The ball screw nut of a robot's lift axis is turned by a toothed belt, and it needs its pulley. The belt is S3M, 10 mm wide. The motor's pulley has 30 teeth and side flanges, and the nut must turn 1.4 times slower than the motor.

Measure from the nut's end face, z = 0, positive away from the nut. The nut ends in a Ø32 nose with six M4 threads on Ø25, 12 mm deep. The belt's middle must run at z = 3.5. A Ø16 screw shaft slides through the middle and must never touch. Peak torque is 1.2 N m, at speeds up to about 2900 rpm, in a dry closed housing. The yearly need is 600.

A ratio of 1.4 from 30 teeth gives 42 teeth, 39.3 mm over the tips. The pulley is sawn from 6061 bar that already has the S3M grooves, then turned and drilled. No tooth cutting is needed at this number, and aluminium keeps the spinning mass low.

The belt has to run close to the nut's face, so the pulley reaches back over the nose. It is 12 mm wide, from z = −2.5 to 9.5, which puts its middle at 3.5 and leaves 1 mm beside the belt on each side. The motor's pulley has flanges, so this one goes without.

The 2.5 mm recess fits the Ø32 nose and centres the pulley. It leaves about 2.5 mm of metal under the tooth roots. Six M4 × 16 screws pass the 9.5 mm web and hold with 6.5 mm of thread. The Ø17 bore keeps 0.5 mm from the sliding shaft.

The model, in CadQuery:

```python
"""Screw pulley."""

import math
import cadquery as cq

LEAD_IN = 0.5
CLEAR = {2.5: 2.9, 3: 3.4, 4: 4.5, 5: 5.5, 6: 6.6, 8: 9}
NUT_SCREWS = 6
SCREW_NUT = dict(hub=32, tail=32, length=40, pcd=25, thread=12, recess=2.5, face=12, sink=0)
BELT_PITCH = 3
PITCH_LINE = 0.38
TOOTH_GAP, TOOTH_DEPTH, FLANK_R, TIP_R = 1.95, 1.11, 1.975, 0.3  # the S3M groove: its flanks have their centres on the pitch line, TOOTH_GAP apart
PULLEY_BORE = 17
LIFT_TEETH = (30, 42)


def polar(r, degrees):
    return r * math.cos(math.radians(degrees)), r * math.sin(math.radians(degrees))


def spaced(count, first=0):
    return [first + 360 * i / count for i in range(count)]


def tip_radius(teeth):
    return teeth * BELT_PITCH / math.tau - PITCH_LINE


def seat(d, depth):
    """A flat-bottomed bore with a lead-in at its mouth, going up from z = 0."""
    r = d / 2
    return (
        cq.Workplane("XZ")
        .polyline([(0, 0), (r + LEAD_IN, 0), (r, LEAD_IN), (r, depth), (0, depth)])
        .close()
        .revolve(360, (0, 0), (0, 1))
    )


def arcs(plane, points):
    """A closed chain of three-point arcs; a middle point of None gives a line."""
    outline = plane.moveTo(*points[0])
    for middle, end in zip(points[1::2], points[2::2] + points[:1]):
        outline = outline.lineTo(*end) if middle is None else outline.threePointArc(middle, end)
    return outline.close()


def toothed(plane, teeth):
    """The outline of an S3M pulley, with a tooth on +x: round flanks, a flat floor and rounded tips."""
    tip = tip_radius(teeth)
    centre = cq.Vector(tip + PITCH_LINE, -TOOTH_GAP / 2)
    floor = cq.Vector(tip - TOOTH_DEPTH, centre.y + math.sqrt(FLANK_R**2 - (PITCH_LINE + TOOTH_DEPTH) ** 2))
    swing = math.acos((centre.Length**2 + (tip - TIP_R) ** 2 - (FLANK_R + TIP_R) ** 2) / (2 * centre.Length * (tip - TIP_R)))
    corner = cq.Vector(*polar(tip - TIP_R, math.degrees(math.atan2(centre.y, centre.x) + swing)))
    mouth, land = centre + (corner - centre).normalized() * FLANK_R, corner.normalized() * tip

    def between(about, a, b):
        return about + (a + b - about * 2).normalized() * (a - about).Length

    def turn(p, degrees):
        return polar(p.Length, math.degrees(math.atan2(p.y, p.x)) + degrees)

    side = [floor, between(centre, floor, mouth), mouth, between(corner, mouth, land), land]
    groove = [*[cq.Vector(p.x, -p.y) for p in side[::-1]], None, *side, cq.Vector(*polar(tip, 180 / teeth))]
    return arcs(plane, [None if p is None else turn(p, a) for a in spaced(teeth, 180 / teeth) for p in groove])


teeth = LIFT_TEETH[1]
nut = SCREW_NUT

pulley = (
    toothed(cq.Workplane("XY", origin=(0, 0, -nut["recess"])), teeth)
    .extrude(nut["face"])
    .cut(seat(nut["hub"], nut["recess"]).translate((0, 0, -nut["recess"])))
    .faces(">Z")
    .workplane(origin=(0, 0, 0))
    .hole(PULLEY_BORE)
    .polarArray(nut["pcd"] / 2, 0, 360, NUT_SCREWS)
    .hole(CLEAR[4])
)

result = pulley
```
